Close a robotic mower's electronics tub against rain. Datum: middle of the drive axle, x to the tail, z from the ground.

- Tub walls, outer face: x −305 to 78, 200 mm wide, corners R35. A 4 x 4 mm silicone seal stands on z 131, centred 1.3 mm outside that face.
- Bosses for 3.9 mm screws, top z 135, at x/±y: −315/35, −296/102, −245, −175, −110, −46 and 46/110, 88/18.
- At x −137 a drum, 89 mm across, turns up to z 180. Its 20 mm stem passes out through you; a 2 mm O-ring lies on its collar at z 182.5.
- A stop rocker hinges on 5 mm pins at x −20, z 195, y ±27; 3.9 mm screws with 15 mm washers, at y ±38, keep them down. Two 12 mm springs push it up at x −53, y ±12. Stop its front edge, 56 mm ahead of the hinge, after 8°. It takes 100 N, 33 mm ahead of the hinge.
- Its magnets rest on you at x 26, y ±23.5; carry the Hall board beneath.
- Below you the main board, x −50 to 60 and 164 mm wide, reaches z 165 with its plugs and leads.
- Holes: 10 mm socket, 12 mm vent over the buzzer at x −25, y 14.

The lid has to stay flat on a long seal and carry a hinge, so I mould it in glass-filled polypropylene with 3.5 mm walls. It rises only where something needs the height: a dome over the boards, a turret for the rocker and a round tower over the drum. A tongue under the flange reaches 1 mm down and squeezes the seal from 4 to 3 mm.

The O-ring's seat is 23.3 mm across. That leaves 1.65 mm beside the stem for the 2 mm cord, a squeeze of 17 per cent. A 20 degree lead-in, 2 mm long and with rounded edges, eases the ring in as the lid comes down. One core forms seat and lead-in, so no seam crosses the seal.

The magnets work through the closed wall. Cradles and screw bosses hold the rocker's pins, spigots centre the springs, and a cross rib catches the front edge. Of the 100 N, the rib takes 100 x 33/56 = 59 N and the hinge the rest.

The part in build123d (millimetres):

```python
"""Chassis lid."""

import math
from build123d import *

WALL = 3  # covers
TUB_WALL = 3.5  # chassis
CORNER, TUB_CORNER = WALL / 2, TUB_WALL / 2  # inside corners between walls; the outside of each has one wall more
ROOT = 0.8
DRAFT = 1
SCREW_PILOT = 3.1
SCREW_CLEAR = 4.5
SCREW_BOSS = 8
SMALL_L = 9.5
SMALL_PILOT = 2.3
SMALL_BOSS = 6
BASIN_X0 = -305
BASIN_X1 = 78
BASIN_W = 200
BASIN_R = 35
DECK_Z = 131
GASKET_H = 4
GASKET_AT = 1.3
LID_Z = 135
LID_SIDE_SCREWS = [(-315, 35), (-245, 110), (-175, 110), (-110, 110), (-46, 110), (46, 110), (88, 18)]
LID_CORNER_R, LID_CORNER_ANGLE, LID_EAR = BASIN_R + 10, 125, 13  # a screw in each front corner holds the flat end of the lid down on the gasket
LID_DOME_X, LID_DOME_Z, LID_TOWER_Z, LID_TOWER_R = -120, 170, 184, 49
TURRET_X, TURRET_W, TURRET_Z = (-83, 42), 96, 181  # it carries the stop button
PCB_T = 1.6
STOP_BOARD_Z = TURRET_Z - TUB_WALL - 1.5 - PCB_T
STOP_BOARD_HOLES = [(0, 14)]
GROMMET_HOLE = 12
SOCKET_AT = (-95, 48, LID_DOME_Z)
SOCKET_THREAD = 10
VENT_AT = (-25, 14, TURRET_Z - TUB_WALL)  # over the buzzer
DIAL_X = -137
STEM_OD = 20
GLAND_D, GLAND_W, GLAND_LEAD, GLAND_ANGLE, GLAND_EDGE, GLAND_TOP = 23.3, 2.8, 2, 20, 0.5, 190  # the lid's seat for the drum's 2 mm O-ring, with a lead-in to ISO 3601-2
GLAND_Z = LID_TOWER_Z - TUB_WALL + GLAND_LEAD  # where the lead-in ends, and the drum's collar holds the ring
STOP_X = -53
STOP_SIZE = (48, 75)
STOP_FOOT = 204
ROCKER_X, ROCKER_Z, ROCKER_Y, ROCKER_PIN, STOP_ANGLE = -20, 195, 23.5, 5, 8
CRADLE_Y, ROCKER_SCREW_Y, ROCKER_SEAT = 27.2, 38, ROCKER_Z + ROCKER_PIN / 2 + 0.2
STOP_SPRING_Y = 12
SPIGOT_D = 9.6
STOP_MAGNET_X = 26


def tan(degrees):
    return math.tan(math.radians(degrees))


def polar(r, degrees):
    return r * math.cos(math.radians(degrees)), r * math.sin(math.radians(degrees))


def both(spots):
    """Each place on the left and on the right."""
    return [(x, side * y, *rest) for x, y, *rest in spots for side in (-1, 1)]


def block(x0, x1, y0, y1, z0, z1):
    return Solid.make_box(x1 - x0, y1 - y0, z1 - z0, Plane((x0, y0, z0)))


def peg(x, y, z0, z1, d, draft=DRAFT):
    """A round that is d across at z1 and widens toward z0."""
    base, plane = d / 2 + abs(z1 - z0) * tan(draft), Plane((x, y, z0), z_dir=(0, 0, 1 if z1 > z0 else -1))
    return Solid.make_cone(base, d / 2, abs(z1 - z0), plane) if draft else Solid.make_cylinder(d / 2, abs(z1 - z0), plane)


def slab(x, size, r, z0, z1, draft=DRAFT, grow=0, y=0):
    """A rounded block that has its size at z0 and narrows toward z1."""
    with BuildPart() as form:
        for z, out in ((z0, grow), (z1, grow - abs(z1 - z0) * tan(draft))):
            with BuildSketch(Plane((x, y, z))):
                RectangleRounded(size[0] + 2 * out, size[1] + 2 * out, r + out)
        loft(ruled=True)
    return form.part


def outline(profile):
    """A polygon; a third number rounds that corner."""
    with BuildSketch() as shape:
        Polygon(*(corner[:2] for corner in profile), align=None)
        for x, y, radius in (corner for corner in profile if len(corner) > 2):
            fillet(shape.vertices().sort_by_distance((x, y, 0))[0], radius)
    return shape.sketch


def turned(*profile, angle=360):
    """A profile of (radius, z) revolved about z."""
    with BuildPart() as form:
        with BuildSketch(Plane.XZ):
            add(outline(profile))
        revolve(axis=Axis.Z, revolution_arc=angle)
    return form.part


def crowned(form, radius):
    """The form with its top edge rounded."""
    return form.fillet(radius, form.edges().group_by(Axis.Z)[-1])


def blended(base, radius, *forms):
    """The forms joined to the base, with a round at their roots."""
    whole = base.fuse(*forms)
    return whole.fillet(radius, new_edges(base, *forms, combined=whole))


def stack(*levels):
    """Flat outlines (z, points), joined by straight faces."""
    return Solid.make_loft([Wire.make_polygon([(*p, z) for p in points]) for z, points in levels], True)


def oblong(x0, x1, half):
    return [(x0, -half), (x1, -half), (x1, half), (x0, half)]


def pilot(x, y, z, end, d=SCREW_PILOT):
    """The cored hole for a tapping screw that enters at z."""
    return peg(x, y, end, z - (1 if end > z else -1), d + 0.1, -0.55)


def basin(grow, z0, z1, draft=0):
    return slab((BASIN_X0 + BASIN_X1) / 2, (BASIN_X1 - BASIN_X0, BASIN_W), BASIN_R, z0, z1, draft, grow)


def on_board(at, holes):
    return [(at[0] + x, at[1] + y) for x, y in both(holes)]


BASIN_CORNER = (BASIN_X0 + BASIN_R, BASIN_W / 2 - BASIN_R)
LID_SCREWS = [*LID_SIDE_SCREWS, tuple(centre + out for centre, out in zip(BASIN_CORNER, polar(LID_CORNER_R, LID_CORNER_ANGLE)))]
ROCKER_SCREWS, STOP_SPRINGS, STOP_MAGNETS = (both([spot]) for spot in ((ROCKER_X, ROCKER_SCREW_Y), (STOP_X, STOP_SPRING_Y), (STOP_MAGNET_X, ROCKER_Y)))


def lid_body(depth):
    """Dome, turret and tower, with their corners rounded as they are at that depth of the wall."""
    x1, top = BASIN_X1 + 1.5, LID_Z + 1 - depth
    dome = slab((LID_DOME_X + x1) / 2, (x1 - LID_DOME_X, BASIN_W + 3), BASIN_R + 1.5, top, LID_DOME_Z - depth, 6, -depth * 0.9)
    turret = slab(sum(TURRET_X) / 2, (TURRET_X[1] - TURRET_X[0], TURRET_W), 8, LID_DOME_Z - 2 - depth, TURRET_Z - depth, 2, -depth)
    tower = peg(0, 0, top, LID_TOWER_Z - depth, 2 * (LID_TOWER_R - depth)).rotate(Axis.Z, 180).translate((DIAL_X, 0, 0))
    dome, turret, tower = (crowned(form, TUB_CORNER + TUB_WALL - depth) for form in (dome, turret, tower))
    return blended(dome, TUB_CORNER + 0.25 + depth, turret, tower)


def gland():
    """The room for the drum's stem and its O-ring, which a cone with rounded edges squeezes as the lid goes on."""
    roof, r, stem = LID_TOWER_Z - TUB_WALL, GLAND_D / 2, STEM_OD / 2 + 0.2
    mouth = r + GLAND_LEAD * tan(GLAND_ANGLE)
    return turned((0, roof - 1), (mouth + 1, roof - 1), (mouth + 1, roof), (mouth, roof, GLAND_EDGE), (r, GLAND_Z, GLAND_EDGE), (r, GLAND_Z + GLAND_W, 0.3), (stem, GLAND_Z + GLAND_W), (stem, GLAND_TOP + 1), (0, GLAND_TOP + 1))


def rocker_seats():
    """On the turret: a cradle and a screw boss for each pin of the stop button, spigots for its springs, and the rib that it lands on."""
    base, r = TURRET_Z - 1, ROCKER_PIN / 2 + 0.1
    slot = stack((ROCKER_Z, oblong(-r, r, 3)), (ROCKER_SEAT + 1, oblong(-r - 0.05, r + 0.05, 3))) + peg(0, 0, -3, 3, 2 * r, 0).moved(Location((0, 0, ROCKER_Z), (90, 0, 0)))
    cradle = stack((base, oblong(-8, 8, 1.4)), (ROCKER_SEAT - 0.1, oblong(-5.5, 5.5, 1.2))) - slot
    span = (ROCKER_SCREW_Y - 3 - CRADLE_Y) / 2
    tie = stack((base, oblong(-1.1, 1.1, span)), (ROCKER_Z - r - 1, oblong(-0.9, 0.9, span)))
    lands = Vector(ROCKER_X, 0, ROCKER_Z) + Vector(STOP_X - STOP_SIZE[0] / 2 + 1 - ROCKER_X, 0, STOP_FOOT - ROCKER_Z).rotate(Axis.Y, -STOP_ANGLE)
    rib = stack((base, oblong(-1.4, 1.4, 21)), (lands.Z + 1, oblong(-1.15, 1.15, 20))) - block(-9, 9, -30, 30, 0, 9).rotate(Axis.Y, -STOP_ANGLE).translate((0, 0, lands.Z))
    return [*(form.translate((ROCKER_X, side * y, 0)) for form, y in ((cradle, CRADLE_Y), (tie, CRADLE_Y + span)) for side in (-1, 1)), rib.translate((lands.X, 0, 0)),
            *(peg(x, y, base, ROCKER_SEAT, SCREW_BOSS) for x, y in ROCKER_SCREWS), *(peg(x, y, base, TURRET_Z + 8, SPIGOT_D) for x, y in STOP_SPRINGS)]


top, ceiling, neck = LID_Z + TUB_WALL, TURRET_Z - TUB_WALL, GLAND_D / 2 + WALL
hall = on_board((STOP_MAGNET_X, 0), STOP_BOARD_HOLES)
corner_ear = slab(LID_CORNER_R - 2, (LID_EAR + 2, LID_EAR), 2, LID_Z, top, 2).rotate(Axis.Z, LID_CORNER_ANGLE).translate((*BASIN_CORNER, 0))
with BuildPart() as lid:
    add(basin(5.5, LID_Z, top, 2))
    add([*(slab(x, (LID_EAR, LID_EAR), 2, LID_Z, top, 2, y=y) for x, y in both(LID_SIDE_SCREWS)), corner_ear, corner_ear.mirror(Plane.XZ)])
    add(lid_body(0))
    fillet(lid.edges(Select.NEW), TUB_CORNER)
    add(lid_body(TUB_WALL), mode=Mode.SUBTRACT)
    fillet(lid.edges(Select.NEW), TUB_CORNER)
    add(basin(GASKET_AT + 1.2, LID_Z + 1, DECK_Z + GASKET_H * 0.75, 3) - basin(GASKET_AT - 1.2, LID_Z + 1, DECK_Z, -3))  # the tongue that squeezes the gasket
    add([stack((top - 1, oblong(-285, x, 1.1)), (top + 3, oblong(-285, x, 0.95))).translate((0, s * y, 0)) for y, x in ((22, -180), (62, -118)) for s in (-1, 1)])
    add(turned((0, LID_TOWER_Z - 1), (neck + 0.1, LID_TOWER_Z - 1), (neck, GLAND_Z + GLAND_W + 1.5), (STEM_OD / 2 + 3, GLAND_TOP), (0, GLAND_TOP)).translate((DIAL_X, 0, 0)))
    fillet(lid.edges(Select.NEW), CORNER)
    add([peg(x, y, z0, z1, SMALL_BOSS) for x, y in hall for z0, z1 in ((ceiling + 1, STOP_BOARD_Z + PCB_T), (TURRET_Z - 1, STOP_BOARD_Z + SMALL_L + 2.5))])
    fillet(lid.edges(Select.NEW), ROOT)
    add(rocker_seats())
    add([*(pilot(x, y, ROCKER_SEAT, TURRET_Z) for x, y in ROCKER_SCREWS), *(peg(x, y, ceiling - 1, TURRET_Z + 6, SPIGOT_D - 4) for x, y in STOP_SPRINGS)], mode=Mode.SUBTRACT)
    add([gland().translate((DIAL_X, 0, 0)), *(pilot(x, y, STOP_BOARD_Z + PCB_T, STOP_BOARD_Z + SMALL_L + 0.8, SMALL_PILOT) for x, y in hall), *(peg(x, y, LID_Z - 1, top + 1, SCREW_CLEAR, 0) for x, y in both(LID_SCREWS)),
         peg(*VENT_AT[:2], ceiling - 1, TURRET_Z + 1, GROMMET_HOLE, 0), peg(*SOCKET_AT[:2], LID_DOME_Z - 5, LID_DOME_Z + 1, SOCKET_THREAD + 0.2, 0)], mode=Mode.SUBTRACT)

result = lid.part
```
